- Ties together the tops of eight clamps that hold a spray drone's four arms. Datum: the aircraft's centre, arms on the diagonals.
- Clamps: 62 mm wide, at 80 to 90 mm and 126 to 136 mm out on each diagonal. Each has two M4 screws, 25.5 mm either side of the arm's axis, at 85 and 131 mm out.
- A second plate joins the clamps' feet, 54 mm lower between mid-planes.
- Load: 150 N of lift, 650 mm out on each arm, or 81 N m at its clamps.
- A 72 × 48 mm flight controller sits below the middle. Its plugs go in from above, and their cables loop higher than this part.
- Four cables need holding, near (138, 0), (12, 94), (-92, 0) and (96, -27) mm.
- Room inside the cover: 168 mm fore and aft, 121 mm to each side, 152 mm on the diagonals.
- 60 a year.

The arms' moments reach this part as push and pull in its own plane: 81 N m over 54 mm is 1.5 kN an arm. A flat plate suits that, so I laser-cut it from 2 mm 6061-T6 and anodise it.

The outline is an octagon, 300 × 238 mm, with its corner edges 140 mm out, 4 mm past the outer clamps. The middle is open, 164 mm long and wide, so that the controller's plugs can be reached and their cables can rise through. That leaves a band 37 mm wide at each side. Two front arms together press 2.1 kN through both bands, a mean of 14 MPa.

Sixteen 4.5 mm holes take the clamp screws. Four pairs of 3.5 mm holes, 8 mm apart, each leave a bridge for a cable tie, which saves separate clips. The plate is too large for the shop's tumbler, so its edges are broken by hand.

The part in OpenSCAD (millimetres):

```openscad
// Upper plate.

$fn = 96;

SIDES = [1, -1];
CLEAR_M4 = 4.5;
ARM_ANGLES = [45, 135, 225, 315];  // front left, rear left, rear right, front right
PLATE_T = 2;
CLAMP_BOLT_Y = 25.5;
CLAMP_R = [85, 131];
UPPER_PLATE = [150, 150, 119, 140];  // nose, tail, side, corner
UPPER_OPENING = [82, 82, 82, 75];
TIE_BRIDGES = [  // x, y, the cable's way
    [138, 0, 0],     // servo
    [12, 94, 45],    // radar
    [-92, 0, 0],     // lamp
    [96, -27, -15],  // service
];
TIE_HOLE = 3.5;
TIE_SPAN = 8;
eps = 0.01;

// A whole outline from its half on one side of the first axis.
function about_x(half) =
    concat(half, [for (i = [len(half) - 1 : -1 : 0]) [half[i][0], -half[i][1]]]);

module octagon(size, radius = 3) {
    nose = size[0];
    tail = size[1];
    side = size[2];
    reach = size[3] * sqrt(2);
    offset(r = radius)
        offset(delta = -radius)
            polygon(about_x([
                [nose, reach - nose],
                [reach - side, side],
                [side - reach, side],
                [-tail, reach - tail],
            ]));
}

module clamp_bolts() {
    for (angle = ARM_ANGLES, r = CLAMP_R, side = SIDES)
        rotate(angle)
            translate([r, side * CLAMP_BOLT_Y])
                circle(d = CLEAR_M4);
}

module tie_holes() {
    for (bridge = TIE_BRIDGES, side = SIDES)
        translate([bridge[0], bridge[1]])
            rotate(bridge[2])
                translate([0, side * TIE_SPAN / 2])
                    circle(d = TIE_HOLE);
}

difference() {
    linear_extrude(height = PLATE_T)
        octagon(UPPER_PLATE);
    translate([0, 0, -eps])
        linear_extrude(height = PLATE_T + 2 * eps) {
            octagon(UPPER_OPENING, radius = 10);
            clamp_bolts();
            tie_holes();
        }
}
```
